- Covers the inlet of a wood mill and holds a rubber curtain that stops pieces thrown back.
- Datum: the underside of the feed floor, where it enters the hood. x runs up the floor, which rises at 32.5°; z is square to it. The floor is 3 mm thick.
- Hood: a round wall of 440 mm outside radius, with its axis at x = -427.8, z = 102.7 mm. The inlet's window in it is 438 mm wide and reaches up to z = 252 mm; the cover runs up to the wall just above it.
- Inlet cheeks: inner faces 436 mm apart, top edges at z = 255 mm up to x = 129 mm, and a 9 mm hole in each at x = 37, z = 207 mm.
- Beyond them, the tray's spreading sides have top edges that fall straight to x = 724, z = 126 mm.
- The curtain is 3 mm thick and hangs plumb on the front of its support, 476 mm wide at the top. Its foot is 252 mm below its support's upper edge and must clear the floor by 5 to 15 mm. Four M6 screws, at ±70 and ±210 mm, hold it 28 mm below that edge.
- It should come off to clear a jam.
- 60 a year.

One folded sheet does the work of roof, brackets and curtain rail. It is 3 mm S235, laser cut and folded with a 3 mm inside radius, then painted.

The first panel lies level with the cheeks' top edges. Two tabs, 72 mm deep, fold down inside the cheeks, and one M8 bolt through each holds the roof. Two bolts free it when the inlet jams. Loose nuts would need a spanner inside, where wood can bar its way and the rotor is close, so an unplated M8 nut is welded to the inner face of each tab, over the hole. M8x16 bolts with a locking patch come out from outside. The nuts are tacked on while bolts hold them through the cheeks' holes, so that they line up, and their threads are kept free of paint.

The tabs measure 434 mm over their outer faces. At 436 mm they would take all the room between the cheeks, and leave none for paint or for an error in the folds. The bolts draw up the 1 mm at each side.

At x = 129 mm the sheet bends down by 12.2° and rests on the tray's sides. It runs on for 155 mm. From there a plumb line to the floor is long enough for the curtain to hang 8 mm clear, measured square to the floor.

The front edge folds into a plumb lip, 45 mm deep and 476 mm wide. Its four M6 holes are tapped in the sheet; three turns of thread are enough to hold rubber.

CAD program (FreeCAD, mm):

```python
"""Inlet roof."""

from math import atan, cos, degrees, radians, sin, sqrt, tan

import FreeCAD as App
import Part
from FreeCAD import Vector

X, Y, Z = Vector(1, 0, 0), Vector(0, 1, 0), Vector(0, 0, 1)
SHEET = 3
M6, M8 = 6, 8
CLEAR = {M6: 6.6, M8: 9}
HOOD_R = 440
INLET_ANGLE, TRAY_SLOPE = 19, 32.5
TRAY_CORNER = (724, 126)
INLET_HALF, INLET_H, CREASE_X = 218, 255, (77, 129)
ROOF_BOLT = (37, 207)
ROOF_L, ROOF_TAB, LIP_H, LIP_W = 155, 72, 45, 476
TAB_HALF = INLET_HALF - 1  # play for the folds and paint
ROOF_NUT = (13, 6.8)  # M8: across flats, height
ROOF_FALL = degrees(atan((INLET_H - TRAY_CORNER[1]) / (TRAY_CORNER[0] - CREASE_X[1])))


def downhill(angle):
    """Gives the direction that falls by this angle from +x."""
    return Vector(cos(radians(angle)), 0, -sin(radians(angle)))


RIDGE = Vector(CREASE_X[1] + SHEET * tan(radians(ROOF_FALL / 2)), 0, INLET_H + SHEET)
LIP = RIDGE + downhill(ROOF_FALL) * ROOF_L
LIP_OUT, LIP_UP = downhill(TRAY_SLOPE), downhill(TRAY_SLOPE - 90)  # plumb
FLAP_SCREWS = [(140 * (k - 1.5), -28) for k in range(4)]
HOOD_CENTRE = (-HOOD_R * cos(radians(TRAY_SLOPE - INLET_ANGLE)), HOOD_R * sin(radians(TRAY_SLOPE - INLET_ANGLE)))
WINDOW_Z = (1, INLET_H - SHEET)
WINDOW_X = [HOOD_CENTRE[0] + sqrt(HOOD_R**2 - (z - HOOD_CENTRE[1]) ** 2) for z in WINDOW_Z]


def panel(corners, normal):
    """Gives a flat panel of sheet."""
    return Part.Face(Part.makePolygon(corners + corners[:1])).extrude(normal * SHEET)


def fold(a, b, first, second):
    """Gives the bend at the corner a-b of two panels with these normals, and the edge where each panel starts."""
    radius = 2 * SHEET
    to_axis = (first + second) * (radius / (1 + first.dot(second)))
    edges = [[p + to_axis - normal * radius for p in (a, b)] for normal in (first, second)]
    corners = edges[0] + [p + first * SHEET for p in edges[0][::-1]]
    section = Part.Face(Part.makePolygon(corners + corners[:1]))
    bend = section.revolve(a + to_axis, first.cross(second), degrees(first.getAngle(second)))
    return bend, *edges


start, end = (Vector(x, TAB_HALF, RIDGE.z) for x in (WINDOW_X[1] + 1, RIDGE.x - 4 * SHEET))
fall, lap = downhill(ROOF_FALL + 90), 10
tab_bend, top, tab = fold(start, end, -Z, -Y)
top_half = Y * top[0].y
lip_half = Y * (LIP_W / 2)
ridge_bend, ridge, slope = fold(RIDGE - top_half, RIDGE + top_half, -Z, fall)
eave_bend, eave, lip = fold(LIP + lip_half, LIP - lip_half, fall, -LIP_OUT)

# welded inside the tabs, so that the bolts come out from outside
nut_base = Vector(ROOF_BOLT[0], TAB_HALF - SHEET, ROOF_BOLT[1])
nut_r = ROOF_NUT[0] / 2 / cos(radians(30))
hexagon = [nut_base + Vector(cos(radians(60 * k)), 0, sin(radians(60 * k))) * nut_r for k in range(7)]
nut = Part.Face(Part.makePolygon(hexagon)).extrude(Y * -ROOF_NUT[1])
nut = nut.cut(Part.makeCylinder(M8 / 2, ROOF_NUT[1], nut_base, -Y))

side = tab_bend.fuse(
    panel(
        [
            *tab,
            end - (X + Z) * (ROOF_TAB / 2),
            end - (X * 0.5 + Z) * ROOF_TAB,
            start + (X * 0.25 - Z) * ROOF_TAB,
        ],
        -Y,
    )
)

roof = panel([top[0] - top_half * 2, top[0], ridge[1], ridge[0]], -Z).multiFuse(
    [
        side,
        side.mirror(Vector(0, 0, 0), Y),
        ridge_bend,
        panel([slope[0] - Y * lap, slope[1] + Y * lap, eave[0] + Y * lap, eave[1] - Y * lap], fall),
        eave_bend,
        panel([*lip, LIP - lip_half - LIP_UP * LIP_H, LIP + lip_half - LIP_UP * LIP_H], -LIP_OUT),
    ]
)

holes = [Part.makeCylinder(CLEAR[M8] / 2, LIP_W, Vector(ROOF_BOLT[0], -LIP_W / 2, ROOF_BOLT[1]), Y)]
for x, y in FLAP_SCREWS:
    holes.append(Part.makeCylinder(M6 / 2, SHEET, LIP + Y * x + LIP_UP * y, -LIP_OUT))
for hole in holes:
    roof = roof.cut(hole)

roof = roof.multiFuse([nut, nut.mirror(Vector(0, 0, 0), Y)]).removeSplitter()

result = roof
Part.show(result)
```
